The electrical cabinet on a press's side needs a door that also carries its ventilation. All positions are from the middle of the cabinet's opening.

- Opening: 910 wide, 1,310 mm high, in a flat frame 6 mm thick.
- Ventilation: a filter fan of 3.6 kg and an outlet grille snap into square cut-outs of 292 mm. Both sit 185 mm toward the hinges, one 480 mm below the middle and one 480 mm above, in line with the inverter. Their outer rims are 323 mm square.
- Hinges: two, 520 mm above and below the middle, axis 484 mm out.
- Latches: two, with a 22 mm shank and a cam reaching 45 mm, to catch behind the opening's far edge.
- Seal: sponge strip 10 x 22 mm, pressed by 2 to 5 mm.
- Earth: the fan runs on 400 V, so a lead joins the door to the cabinet's earth bar. It needs a weld-on M8 stud inside, 400 mm toward the hinges at mid-height.
- Dusty, oily shop air; opened by hand for service. Quantity: 24 a year.

Two large cut-outs take much of the stiffness out of a tall sheet, so the door gets it back from its edges: all four are folded 20 mm deep. The leaf is 950 x 1,350 mm, lapping the opening by 20 mm.

The cut-outs are plain 292 mm squares, because the units bring their own clips and rims. The sheet between each cut-out and the nearest folded edge is 49 mm wide, enough for the rim and the seal strip.

With 2 mm sheet and a 0.5 mm gap at the frame, the 22 mm strip is pressed by 3.5 mm. Latch holes of 22.5 mm sit 425 mm from the middle, 400 mm up and down, so the cams reach 15 mm behind the frame.

DC01 sheet is laser cut with all its openings at once, then bent. The earth stud, which the model leaves out, is welded on before painting, and its thread and contact face are kept free of paint. The bare leaf weighs about 19 kg.

The model, in build123d:

```python
"""Cabinet door, lying on its outer face: the origin is at its middle, x points from the hinges to the latches, and y runs along its height."""

from build123d import *

DOOR_W = 760
DOOR_DEPTH = 20
DOOR_T = 2
DOOR_LAP = 20
LATCH_X = 330
DEVICE_HOLE = 22.5
CABINET = (1000, 330, 1400)
CABINET_FRAME_W = 45
CABINET_LATCH_RISE = 400
VENT_X = -185
VENT_RISE = 480
VENT_HOLE = 292
CUT = Mode.SUBTRACT
WAY = {"+x": (1, 0, 0), "-x": (-1, 0, 0), "+y": (0, 1, 0), "-y": (0, -1, 0), "+z": (0, 0, 1), "-z": (0, 0, -1)}


def both(half):
    return (-half, half)


def about(middle, size):
    return (middle - size / 2, middle + size / 2)


def grid(us, vs):
    return [(u, v) for u in us for v in vs]


def across(axis, station):
    return {"x": Plane.YZ.offset(station), "y": Plane.XZ.offset(-station), "z": Plane.XY.offset(station)}[axis]


def facing(way, station, places):
    """Locations on a face, each with its z axis pointing that way."""
    return [Plane(across(way[1], station).from_local_coords(p), x_dir=(0, 1, 0) if way[1] == "x" else (1, 0, 0), z_dir=WAY[way]).location for p in places]


def outline(corners):
    """A closed sketch through corners (u, v) or (u, v, radius)."""
    with BuildSketch() as sketch:
        Polygon(*[c[:2] for c in corners], align=None)
        for corner in corners:
            if len(corner) > 2 and corner[2]:
                fillet(sketch.vertices().sort_by_distance((*corner[:2], 0))[0], corner[2])
    return sketch.sketch


def folded(line, thickness, radius=None):
    """The section of bent sheet: one face follows the line, and the metal lies to its left."""
    radius = radius or thickness
    points = [Vector(p) for p in line]
    runs = [(b - a).normalized() for a, b in zip(points, points[1:])]
    face, back = [], []
    for point, before, after in zip(points, [runs[0], *runs], [*runs, runs[-1]]):
        inner = point + Vector(0, 0, 1).cross(before + after) * (thickness / (1 + before.dot(after)))
        turn = before.cross(after).Z
        radii = (0, 0) if abs(turn) < 1e-6 else (radius + thickness, radius) if turn > 0 else (radius, radius + thickness)
        face.append((point.X, point.Y, radii[0]))
        back.append((inner.X, inner.Y, radii[1]))
    return outline(face + back[::-1])


def prism(axis, span, sketch, mode=Mode.ADD):
    extrude(across(axis, min(span)) * sketch, amount=abs(span[1] - span[0]), dir=WAY["+" + axis], mode=mode)


def block(xs, ys, zs, mode=Mode.ADD):
    with Locations((sum(xs) / 2, sum(ys) / 2, sum(zs) / 2)):
        Box(*(abs(b - a) for a, b in (xs, ys, zs)), mode=mode)


def boss(axis, span, diameter, places=((0, 0),), mode=Mode.ADD):
    with Locations(*facing("+" + axis, sum(span) / 2, places)):
        Cylinder(diameter / 2, abs(span[1] - span[0]), mode=mode)


def bore(axis, span, diameter, places=((0, 0),)):
    boss(axis, span, diameter, places, CUT)


def tray(width, length, depth, thickness):
    """Sheet that lies on z = 0 with its four edges folded up."""
    for axis, here, along in (("y", width, length), ("x", length, width)):
        section = folded([(-here / 2, depth), (-here / 2, 0), (here / 2, 0), (here / 2, depth)], thickness)
        prism(axis, both(along / 2 - 2 * thickness), section)


CABINET_DOOR_W, CABINET_DOOR_H = (CABINET[k] - 2 * (CABINET_FRAME_W - DOOR_LAP) for k in (0, 2))
CABINET_LATCH_X = CABINET_DOOR_W / 2 - (DOOR_W / 2 - LATCH_X)


def make_door(width, height, latches):
    with BuildPart() as door:
        tray(width, height, DOOR_DEPTH, DOOR_T)
        bore("z", (0, DOOR_T), DEVICE_HOLE, latches)
    return door.part


with BuildPart() as door:
    add(make_door(CABINET_DOOR_W, CABINET_DOOR_H, grid([CABINET_LATCH_X], both(CABINET_LATCH_RISE))))
    for rise in both(VENT_RISE):
        block(about(VENT_X, VENT_HOLE), about(rise, VENT_HOLE), (0, DOOR_T), CUT)

result = door.part
```
